A pool robot sweeps dirt along the floor with a turning roller. This piece is the soft sweeping cover of the first 25 mm of the roller's hard core, next to others that cover the rest. The core is 59.6 mm across at its end and 60.0 mm at 25 mm. It has two opposite keys that stand up to 31.6 mm from the axis and are at most 2.8 mm wide. The roller's axis runs 48.6 mm above the floor, and the hull passes 52 mm from it. The roller turns at 90 rpm, one way or the other as the robot drives. The cover must not slip, and must give way over pebbles and tile joints in chlorinated water. 120,000 are needed a year.

Soft fins with a light touch sweep best, so the fins should only just reach the floor. I mould them to a 48.4 mm radius; stretched onto the core they come to about 49 mm, and the floor bends them by about half a millimetre.

The bore is 58.6 mm, narrowing slightly, so the ring is stretched by 2 to 3% and grips the core without glue. Two grooves, 3.4 mm wide, take the keys and carry the torque when it is wet.

There are 26 fins, 15 mm high and 1.5 mm thick at the root, down to 1.2 mm at the tip, on a sleeve 3.7 mm thick. They stop 1 mm short of the sleeve's end, so they bend free of the next piece's fins.

TPE is soft, and it runs in an ordinary injection press. Over 25 mm a draft of 0.5 degree takes only 0.2 mm from each flank of a fin, so a plain two-plate mould draws it.

The part in build123d (millimetres):

```python
"""First brush."""

import math
from build123d import *

FINS, FIN_ROOT, FIN_TIP = 26, 33, 48.4
BRUSH_SLIT = 1
BRUSH_LENGTHS = (25, 28, 28, 28, 11.5)
CORE_R = 30
CORE_KEYS = 2
BRUSH_BORE = 58.6  # the core stretches this ring by 2 to 3%


def slope(degrees):
    return math.tan(math.radians(degrees))


def spot(axis, u, v, w):
    """The point w along an axis, with (u, v) across it: y and z for "x", x and z for "y", x and y for "z"."""
    return Vector({"x": (w, u, v), "y": (u, w, v), "z": (u, v, w)}[axis])


def outline_edges(corners, axis, w, inset=0.0):
    """Lines and arcs round corners (u, v) or (u, v, radius), moved inward by inset."""
    points = [Vector(c[0], c[1]) for c in corners]
    after = points[1:] + points[:1]
    hand = math.copysign(1, sum(a.cross(b).Z for a, b in zip(points, after)))
    rounds = []
    for k, (corner, p) in enumerate(zip(corners, points)):
        a, b = (p - points[k - 1]).normalized(), (after[k] - p).normalized()
        p += Vector(0, 0, hand).cross(a + b) * (inset / (1 + a.dot(b)))
        if len(corner) == 2:
            rounds.append([p])
            continue
        r, half = corner[2] - inset * math.copysign(1, a.cross(b).Z * hand), math.radians(a.get_angle(b)) / 2
        rounds.append([p - a * r * math.tan(half), p + (b - a).normalized() * (r / math.cos(half) - r), p + b * r * math.tan(half)])
    rounds = [[spot(axis, p.X, p.Y, w) for p in group] for group in rounds]
    edges = []
    for group, following in zip(rounds, rounds[1:] + rounds[:1]):
        if len(group) == 3:
            edges.append(Edge.make_three_point_arc(*group))
        if (following[0] - group[-1]).length > 1e-6:
            edges.append(Edge.make_line(group[-1], following[0]))
    return edges


def outline(corners, axis, w, inset=0.0):
    return Wire(outline_edges(corners, axis, w, inset))


def ruled(near, far):
    """The solid between two like outlines, with true planes and cones where it has them."""
    faces = [Face(Wire(near)), Face(Wire(far))]
    for a, b in zip(near, far):
        if a.geom_type == GeomType.LINE:
            faces.append(Face(Wire.make_polygon([a @ 0, a @ 1, b @ 1, b @ 0])))
        elif (b.arc_center - a.arc_center).cross(a.normal()).length < 1e-6:
            faces.append(Face.revolve(Edge.make_line(a @ 0, b @ 0), math.degrees(a.length / a.radius), Axis(a.arc_center, a.normal())))
        else:
            faces.append(Face.make_surface_from_curves(a, b))
    return Solid(Shell(faces)).fix()


def oblong(u0, u1, v0, v1, r=0):
    return [(u, v, r) if r else (u, v) for u, v in ((u0, v0), (u1, v0), (u1, v1), (u0, v1))]


def centred(u, v, width, height, r=0):
    return oblong(u - width / 2, u + width / 2, v - height / 2, v + height / 2, r)


def prism(corners, axis, start, end, draft=0.0, inset=0.0):
    """An outline drawn along an axis from start to end, narrowing by the draft."""
    if not draft:
        return Solid.extrude(Face(outline(corners, axis, start, inset)), spot(axis, 0, 0, end - start))
    return ruled(outline_edges(corners, axis, start, inset), outline_edges(corners, axis, end, inset + abs(end - start) * slope(draft)))


def rods(places, axis, d, start, end, draft=0.0):
    """Round bosses, pins or holes along an axis, d across at start and narrowing by the draft."""
    way, length = spot(axis, 0, 0, end - start), abs(end - start)
    planes = [Plane(spot(axis, u, v, start), z_dir=way) for u, v in places]
    if draft:
        return [Solid.make_cone(d / 2, d / 2 - length * slope(draft), length, plane) for plane in planes]
    return [Solid.make_cylinder(d / 2, length, plane) for plane in planes]


def rod(d, start, end, draft=0.0):
    return rods([(0, 0)], "z", d, start, end, draft)[0]


def cut(*tools):
    add([t for tool in tools for t in (tool if isinstance(tool, list) else [tool])], mode=Mode.SUBTRACT)


def spun(shape, count, first=0.0):
    return [shape.rotate(Axis.Z, first + 360 * k / count) for k in range(count)]


length = BRUSH_LENGTHS[0]

fin = prism([(FIN_ROOT - 0.5, -0.75), (FIN_TIP, -0.6), (FIN_TIP, 0.6), (FIN_ROOT - 0.5, 0.75)], "z", 0, length - BRUSH_SLIT, 0.5)
with BuildPart() as brush:
    add([rod(2 * FIN_ROOT, 0, length, 0.5), *spun(fin, FINS, 90)])
    cut(rod(BRUSH_BORE, 0, length, 0.5), spun(prism(centred(CORE_R, 0, 3.4, 3.4), "z", 0, length, 0.5), CORE_KEYS, 90))

result = brush.part
```
